Behind the robot's battery we need one removable piece that keeps the battery in and carries electronics and the rear hatch. Datum: centre line; chassis floor z = 0; the piece's front face y = 0, y rearward. That face lands on four M4-threaded stays at (x, z) = (±81, 23) and (±81, 168). The 8 kg battery ends 3.5 mm ahead of it, with sponge pads between; carried tail-down, it bears with 80 N. On the rear sit the wheel driver, M3 at (±70, 28) and (±70, 88), and the power board, M3 at (±70, 116) and (±70, 176), its underside at y = 8. The hatch's inside face is at y = 70; its M3 screws come at (±56, 12) and (±56, 179). Everything enters from behind through an opening 182 wide and 194 high, under a ceiling at z = 191 from which screw heads hang 2.2 mm. We build 120 a year.

The hatch stands 70 mm behind the battery wall, so a flat plate would need four loose pillars. I bend a channel from 2 mm S235 instead and let its flanges grow four fingers that reach back to the hatch. Each ends in a 20 mm lip with a pressed-in M3 nut.

The web is 176 wide and the channel 188 high: 3 mm under the ceiling, which clears the 2.2 mm screw heads as it slides in. The flanges are 24 mm deep and stiffen the web against the battery's 80 N. The fingers taper from 54 to 20 mm wide, which leaves the sides open for plugs and cables.

The holes for the stays are 5.5 mm for M4 screws, so the piece can shift a little to suit the hatch. Driver and board sit on pressed-in studs and standoffs. The blank is laser-cut, the holes are drilled after bending, and the piece is zinc-plated.

The model, in build123d:

```python
"""Bulkhead."""

from build123d import *

CLEAR = {3: 3.4, 4: 4.5, 5: 5.5, 6: 6.6}
CLINCH = {3: 4.2, 4: 5.4, 5: 6.4}  # holes for self-clinching nuts


def four(x, y):
    return [(x, y), (-x, y), (-x, -y), (x, -y)]


def pair(x, y):
    return [(x, y), (-x, y)]


LENGTH = 430
SKIRT_T = 3
BOTTOM_Z = 66
BOTTOM_T = 4
TOP_Z = 261
BOTTOM_TOP = BOTTOM_Z + BOTTOM_T
FRAME_H = TOP_Z - BOTTOM_TOP
BRACKET_T = 2
STRAP_X = 81
BULKHEAD_Y, BULKHEAD_W, BULKHEAD_H, BULKHEAD_FLANGE = 142, 176, FRAME_H - 3, 24  # it slides in clear of the top plate's screws
STAY_DROP = 23
FINGER_X, FINGER_W, FINGER_LIP, FINGER_ROOT, FINGER_TAPER = 56, 20, 20, 54, 30  # the bulkhead's four fingers reach back to the hatch
HATCH_SCREWS = four(FINGER_X, FRAME_H / 2 - 12)
HATCH_Y = LENGTH / 2 - SKIRT_T
DRIVER_Z = 128
DRIVER_HOLES = four(70, 30)
POWER_Z = 216
POWER_HOLES = four(70, 30)
STANDOFF_D = CLINCH[3]


def bent(points, t):
    """The section of a sheet that is bent along these middle-line corners, with an inside radius of one thickness."""
    with BuildSketch(mode=Mode.PRIVATE) as section:
        with BuildLine() as middle:
            FilletPolyline(*points, radius=1.5 * t)
        start = middle.wire()
        across = (start % 0).cross(Vector(0, 0, 1)) * (t / 2)
        add(Shell.sweep(Edge.make_line(start @ 0 - across, start @ 0 + across), start).faces())
    return section.sketch


BULKHEAD_STANDOFFS = [(x, POWER_Z - BOTTOM_TOP + z) for x, z in POWER_HOLES]
BULKHEAD_STUDS = [(x, DRIVER_Z - BOTTOM_TOP + z) for x, z in DRIVER_HOLES]
BULKHEAD_EARS = pair(STRAP_X, FRAME_H - STAY_DROP) + pair(STRAP_X, STAY_DROP)
FINGER_L, LIP_NUTS = HATCH_Y - BULKHEAD_Y, [(x, FRAME_H / 2 + z) for x, z in HATCH_SCREWS]
BULKHEAD_HOLES = [(0, STANDOFF_D, BULKHEAD_STANDOFFS), (0, 3, BULKHEAD_STUDS), (0, CLEAR[5], BULKHEAD_EARS), (FINGER_L - BRACKET_T, CLINCH[3], LIP_NUTS)]


def finger_plan(reach):
    """A flange of the bulkhead with its two fingers, from the web's front face rearward."""
    side = [(FINGER_ROOT / 2, BULKHEAD_FLANGE), (FINGER_W / 2, BULKHEAD_FLANGE + FINGER_TAPER), (FINGER_W / 2, reach)]
    with BuildSketch() as plan:
        Rectangle(BULKHEAD_W, BULKHEAD_FLANGE, align=(Align.CENTER, Align.MIN))
        with Locations(*pair(FINGER_X, 0)):
            Polygon(*side, *[(-x, y) for x, y in side[::-1]], align=None)
    return plan.sketch


half = BRACKET_T / 2
lower = [(FINGER_L - half, FINGER_LIP), (FINGER_L - half, half), (half, half)]
with BuildPart() as channel:
    with BuildSketch(Plane.YZ):
        add(bent(lower + [(y, BULKHEAD_H - z) for y, z in lower[::-1]], BRACKET_T))
    extrude(amount=BULKHEAD_W / 2, both=True)
    extrude(finger_plan(FINGER_L), amount=BULKHEAD_H, dir=(0, 0, 1), mode=Mode.INTERSECT)
    for y, d, places in BULKHEAD_HOLES:
        with BuildSketch(Plane.XZ.offset(-y)):
            with Locations(*places):
                Circle(d / 2)
        extrude(amount=-BRACKET_T, mode=Mode.SUBTRACT)

result = channel.part
```
